The gripper's jaws are flat painted boards, 74 mm deep. They close on a column of loose pine cubes that differ slightly in size. We want a lining that grips every cube, not just the largest.

With the jaws shut and parallel, the board's face is 12 mm from a nominal cube. Each jaw presses with 20 N, spread over eleven of the twelve pieces of lining stacked up its height, each 16 mm high. The cubes bear on the front 58 mm of the jaw, and a hinge clamp takes up the rear 10 mm. The cubes' weight, 7 N in all, pulls the lining downward. Pieces are glued on.

Dry indoor use, thousands of grips. Each robot takes 24 pieces, which makes 240 a year, with no budget for a mould.

Solid rubber would let the largest cube take nearly all the force. Thin fins fold instead, so each cube gets a share. With eleven pieces sharing 20 N, one gets 1.8 N, or 0.6 N for each of three fins. They should fold at about that force, which is to be tested.

The strip is EPDM profile sawn to 64 mm, which leaves the rear 10 mm of the jaw free for the clamp. This needs no mould, as long as the profile is sold in this section.

The base is 16 mm high and 2 mm thick, for glue. The fins taper from 1.6 mm at the root to 0.6 at the tip, and stand 12.5 mm off the board. That is 0.5 mm more than the gap to a nominal cube, so they touch before the jaw is fully loaded.

They lean upward by 15°. A cube that starts to slip drags the tips down, which straightens the fins and presses them harder against it.

The part in CadQuery (millimetres):

```python
"""Lining strip."""

import math
import cadquery as cq


def sin(degrees):
    return math.sin(math.radians(degrees))


def cos(degrees):
    return math.cos(math.radians(degrees))


STRIP_W, STRIP_L, STRIP_BASE, STRIP_T, STRIP_FINS, FIN_ROOT, FIN_TIP = 16, 64, 2, 12.5, 3, 1.6, 0.6
FIN_FIRST, FIN_LEAN = 1.5, 15  # every fin folds upward at 0.5 to 0.6 N, so uneven cubes share the grip


def strip_section():
    """x is up on the jaw."""
    corners = [(-STRIP_W / 2, STRIP_BASE), (-STRIP_W / 2, 0), (STRIP_W / 2, 0), (STRIP_W / 2, STRIP_BASE)]
    for k in reversed(range(STRIP_FINS)):
        root = FIN_FIRST + (k / STRIP_FINS - 0.5) * STRIP_W
        tip = root + (STRIP_T - STRIP_BASE) * sin(FIN_LEAN) / cos(FIN_LEAN)
        corners += [(root + FIN_ROOT / 2, STRIP_BASE), (tip + FIN_TIP / 2, STRIP_T), (tip - FIN_TIP / 2, STRIP_T), (root - FIN_ROOT / 2, STRIP_BASE)]
    return corners


strip = cq.Workplane("XY").polyline(strip_section()).close().extrude(STRIP_L / 2, both=True)

result = strip
```
